- Joins a drone's right wing tip to a winglet that hangs down and must break away unharmed in a rough landing.
- Datum: leading edge of the wing's end face. Sizes run outboard, aft and down.
- Wing end: section 230 long, 25 thick. Two 4 mm pins stand 6 out of it, 32 and 101 aft. A light's cable comes through 129 aft. The elbow is glued to this face.
- Winglet: its root's leading edge is 105 outboard, 77 aft and 92 down. It is turned down by 76°, 198 long and 20 thick.
- The winglet has two 4 mm pins standing 3 out, at 30 and 119 along its root. One M5 nylon screw at 63 holds it and parts at 9 N m.
- A green lamp, 10 across, faces forward, 24 outboard.
- The flap's 2 mm hinge wire is drawn out through here, 163 aft.
- Rain and frost; 60 a year.

The piece blends two wing sections round a tight bend and carries cable, lamp, wire and screw passages. Printing in PA12 makes that in one hollow part, with no tool for a left and right pair.

It runs 35 straight, bends 76° at a radius of 60, and runs 48 straight again. Chord and thickness change smoothly along it. The walls are about 1.5 in the front half, but only 1.0 underneath near the wing, which still prints; they thicken to about 2 aft. The ends stay solid for 8 to 10, because pins and screw bear there.

The winglet's pin holes are 4.2 wide for only 1.5 mm and open to 7 behind. The short pins can then tilt out when the nylon screw parts, instead of tearing the end face. A 10 mm channel through the bend lets a driver reach the screw.

At the leading edge a boss takes the lamp in a 10.1 bore. An 8 mm hole passes its cable, and a 3.2 mm passage lets the hinge wire out. The openings also let loose powder escape.

Rain enters by the driver's opening on top and runs down to the solid end over the winglet. With only the 0.1 round the pins to leave by, it would stand there; filled to the bend, that is some 80 g, and frost could split the walls. So each pin's 7 mm hole has a 4 mm drain out through the inboard side, to which the end slopes down. It is centred 3.6 from the end face, and so starts 0.1 above the hole's floor and leaves the 1.5 that holds the pin whole.

The model, in build123d:

```python
"""Right elbow. The origin is the point where both wings' leading edges would meet: outboard is -x, y runs aft and z up. The brief's datum lies at (-2340, 684.3, 0).
The left elbow is drawn first, with u outboard, v aft and w up, and is then mirrored."""

import math
from functools import cache
from build123d import *

BUTT = 0.08
CLEAR = {2.5: 2.9, 3: 3.4, 4: 4.5, 5: 5.5, 6: 6.6}  # clearance holes
SWEEP = 16.3
SEAM = 585
TIP = 2340
STUB_IN, STUB_KNEE = 80, 190
TRAIL = {STUB_IN: 850, SEAM: 755, TIP: 914}  # v of the trailing edge
THICKNESS, ROOT_THICKNESS, CAMBER, REFLEX_AT = 0.11, 0.095, 0.17, 0.72
FLARE_V, FLARE = 24, 1.9  # the flare at the wing's root, which the elbow doesn't use
SKIN = 0.6
RIB_HOLES = (0.14, 0.44, 0.56, 0.68)
ELEVON_U = 1545
ELEVON_LONG = 748
ELEVON_CHORD = 66
WIRE = 2
ELBOW_IN, ELBOW_R, ELBOW_TURN, ELBOW_OUT, ELBOW_WALL = 35, 60, 76, 48, 1.5
WINGLET_ROOT = (761, 959)
WINGLET_THICKNESS = 0.1
TIP_PINS, WINGLET_PINS, WINGLET_SCREW, END_WALL = (0.14, 0.44), (0.15, 0.6), 0.32, 10
LIGHT_U, LIGHT_D = 2364, 10
LOW = (Align.CENTER, Align.CENTER, Align.MIN)
CUT = Mode.SUBTRACT
X, Y, Z = Vector(1, 0, 0), Vector(0, 1, 0), Vector(0, 0, 1)


def at(origin, z=Z, x=None):
    return Location(Plane(origin, x_dir=x, z_dir=z))


def rod(d, z0, z1, places=((0, 0),), mode=Mode.ADD, on=Plane.XY):
    with Locations(*[on.location * Pos(x, y, min(z0, z1)) for x, y in places]):
        Cylinder(d / 2, abs(z1 - z0), align=LOW, mode=mode)


def bore(d, z0, z1, places=((0, 0),), on=Plane.XY):
    rod(d, z0, z1, places, CUT, on)


def lines(*points):
    return [Edge.make_line(a, b) for a, b in zip(points, points[1:])]


ALONG_X = Plane.YZ


def stations(y0, y1, step=80):
    count = max(round((y1 - y0) / step), 3)
    return [y0 + (y1 - y0) * k / count for k in range(count + 1)]


def lead(u):
    return u * math.tan(math.radians(SWEEP))


def trail(u):
    a, b = (STUB_IN, SEAM) if u < SEAM else (SEAM, TIP)
    return TRAIL[a] + (TRAIL[b] - TRAIL[a]) * (u - a) / (b - a)


def foil(t, chord, share, side, camber=CAMBER, flare=1.0):
    """v and w on the upper (1) or lower (-1) face; t is the root of the share of the chord."""
    s = t * t
    half = 5 * share * (0.2969 * t - 0.126 * s - 0.3516 * s ** 2 + 0.2843 * s ** 3 - 0.1036 * s ** 4)
    return chord * s, chord * flare * (camber * s * (1 - s) * (REFLEX_AT - s) + side * half) + side * (SKIN + BUTT) * s


def wing_point(u, t, side, inward=0.0):
    """A point on the wing's face, or inward from it."""
    if STUB_IN < u < STUB_KNEE or STUB_KNEE < u < SEAM:
        a, b = (STUB_IN, STUB_KNEE) if u < STUB_KNEE else (STUB_KNEE, SEAM)
        p, q = wing_point(a, t, side, inward), wing_point(b, t, side, inward)
        return p + (q - p) * ((u - a) / (b - a))
    root = u <= STUB_IN
    front = lead(u) - FLARE_V * root
    shape = lambda t: foil(t, trail(u) - front, THICKNESS if u >= SEAM else ROOT_THICKNESS, side, flare=FLARE if root and side < 0 else 1)
    (v, w), (v0, w0), (v1, w1) = shape(t), shape(t - 1e-4), shape(t + 1e-4)
    normal = Vector(0, w1 - w0, v0 - v1).normalized() * side
    return Vector(u, front + v, w) + normal * inward if t < 1 else Vector(u, front + v, w - side * inward)


def chord_at(u, share):
    return lead(u) + share * (trail(u) - lead(u))


def camber_at(u, share):
    return sum(wing_point(u, math.sqrt(share), side).Z for side in (1, -1)) / 2


TRAIL_SWEEP = math.degrees(math.atan((TRAIL[TIP] - TRAIL[SEAM]) / (TIP - SEAM)))
ELEVON_IN_WING = Pos(ELEVON_U, trail(ELEVON_U) - ELEVON_CHORD / math.cos(math.radians(TRAIL_SWEEP)), 0) * Rot(0, 0, TRAIL_SWEEP)
WIRE_X = (-8, 862)
ELBOW_LONG = ELBOW_IN + ELBOW_R * math.radians(ELBOW_TURN) + ELBOW_OUT


def elbow_at(s):
    """The section's frame at s along the elbow: X runs on towards the winglet's tip."""
    bend = min(max(s - ELBOW_IN, 0) / ELBOW_R, math.radians(ELBOW_TURN))
    return Pos(TIP + min(s, ELBOW_IN), 0, -ELBOW_R) * Rot(0, math.degrees(bend), 0) * Pos(max(s - ELBOW_LONG + ELBOW_OUT, 0), 0, ELBOW_R)


def whole_foil(front, rear, share, camber, inward=0.0):
    """A closed section in the YZ plane; with inward, that of the room inside it."""
    chord = rear - front
    if inward:
        front, chord, share = front + 2.4 * inward, 0.88 * chord, (share * chord - 2 * inward) / (0.88 * chord)
    ts = [k / 10 for k in range(11)]
    upper, lower = (Edge.make_spline([Vector(0, front, 0) + Vector(0, *foil(t, chord, share, side, camber)) for t in ts], parameters=ts) for side in (1, -1))
    return Wire([upper, lower, *lines(upper @ 1, lower @ 1)])


def elbow_section(s, inward=0.0):
    f = s / ELBOW_LONG
    front, rear = (a + (b - a) * f * (0.7 + 0.3 * f) for a, b in zip((lead(TIP), trail(TIP)), WINGLET_ROOT))
    return whole_foil(front, rear, THICKNESS + (WINGLET_THICKNESS - THICKNESS) * f, CAMBER * (1 - f), inward).moved(elbow_at(s))


def winglet_v(share):
    return WINGLET_ROOT[0] + share * (WINGLET_ROOT[1] - WINGLET_ROOT[0])


LIGHT_IN_WING = at((LIGHT_U, lead(LIGHT_U) + 4, 0.5), -Y, X)


@cache
def make_left_elbow():
    joint = Plane(elbow_at(ELBOW_LONG) * ALONG_X.location)
    with BuildPart() as elbow:
        add(Solid.make_loft([elbow_section(ELBOW_LONG * k / 10) for k in range(11)]))
        add(Solid.make_loft([elbow_section(s, ELBOW_WALL) for s in stations(END_WALL - 2, ELBOW_LONG - END_WALL, 15)]), mode=CUT)
        bore(4.1, TIP, TIP + 6.5, [(chord_at(TIP, s), camber_at(TIP, s)) for s in TIP_PINS], ALONG_X)
        bore(8, TIP, TIP + END_WALL, [(chord_at(TIP, RIB_HOLES[2]), camber_at(TIP, RIB_HOLES[2]))], ALONG_X)  # the light's lead
        bore(4.2, -END_WALL - 2, 0, [(winglet_v(s), 0) for s in WINGLET_PINS], joint)
        bore(7, -END_WALL - 2, -1.5, [(winglet_v(s), 0) for s in WINGLET_PINS], joint)  # the short pins tilt out freely
        bore(4, -12, 0, [(-3.6, winglet_v(s)) for s in WINGLET_PINS], Plane(elbow_at(ELBOW_LONG)))  # drains, out through the inboard side
        bore(CLEAR[5], -END_WALL - 2, 0, [(winglet_v(WINGLET_SCREW), 0)], joint)
        bore(10, -END_WALL - 90, -END_WALL, [(winglet_v(WINGLET_SCREW), 0)], joint)
        bore(WIRE + 1.2, ELEVON_LONG, WIRE_X[1] + 40, on=Plane(ELEVON_IN_WING * ALONG_X.location))  # the hinge wire is drawn out here
        rod(LIGHT_D + 3, -12, -3, on=Plane(LIGHT_IN_WING))
        bore(LIGHT_D + 0.1, -12.5, 12, on=Plane(LIGHT_IN_WING))
    return elbow.part


left = make_left_elbow()

with BuildPart() as part:
    add(left.mirror(Plane.YZ))

result = part.part
```
